This piece is the bottom member of the truss along a wire shelf's short side, and joins two steel corner rings whose axes are 572 mm apart. The rings are cones, 35 mm across at the lower edge and narrowing by 1 mm in radius over their 40 mm height; the piece's axis lies 7.3 mm above that edge and 6 mm outside the line between the ring centres, with the truss's top member 25.4 mm higher and a bent wire web welded between. At worst the truss carries 1,180 N at mid-length, it lives in a damp-wiped store, and 20,000 pieces are needed each year.

Under load this member is mainly in tension. With all 1,180 N at the middle of a 540 mm span, the force is 1,180 × 540/4 ÷ 25.4 = 6,270 N. A 6.35 mm round rod has 31.7 mm², which gives 198 MPa against the 355 MPa yield of S355. A 5 mm rod would reach 320 MPa and leave almost nothing for bending between the welds.

The rod is straight, cut from coil, and 539.5 mm long on its axis. Since it meets each ring 6 mm off centre, a square end would touch at one edge only. The ends are therefore cut about 20° off square in plan, with a slight upward slant for the cone, so that they lie on the ring for welding. Low-carbon steel welds well and takes the same plating as the rest of the shelf.

The model, in CadQuery:

```python
"""Short lower rod, along X. The origin is on its axis at mid-length, 7.3 mm above the rings' lower edge; +Y is outward, +Z up."""

from math import sqrt
import cadquery as cq

POST_Y = 286
COLLAR_H, COLLAR_D = 40, 35  # the diameter at the wide, lower end
TAPER = 1 / 40  # a side
ROD_D, ROD_SPACING, ROD_OUT = 6.35, 25.4, 6  # edge rods stand ROD_OUT outside the ring centres
LOWER_Z = (COLLAR_H - ROD_SPACING) / 2


def collar_r(z):
    return COLLAR_D / 2 - TAPER * z


def rod_end(post, z):
    """Where an edge rod's axis meets the collar, and how its end slants outward and upward to lie on it."""
    reach = sqrt(collar_r(z) ** 2 - ROD_OUT ** 2)
    return post - reach, ROD_OUT / reach, TAPER * collar_r(z) / reach


post = POST_Y
z = LOWER_Z

end, outward, upward = rod_end(post, z)
rod = cq.Workplane("YZ").circle(ROD_D / 2).extrude(post, both=True)
for side in (-1, 1):
    slant = cq.Plane(
        origin=(side * end, 0, 0),
        xDir=(outward, side, 0),
        normal=(side, -outward, -upward),
    )
    rod = rod.cut(cq.Workplane(slant).rect(COLLAR_D, COLLAR_D).extrude(COLLAR_D))

result = rod
```
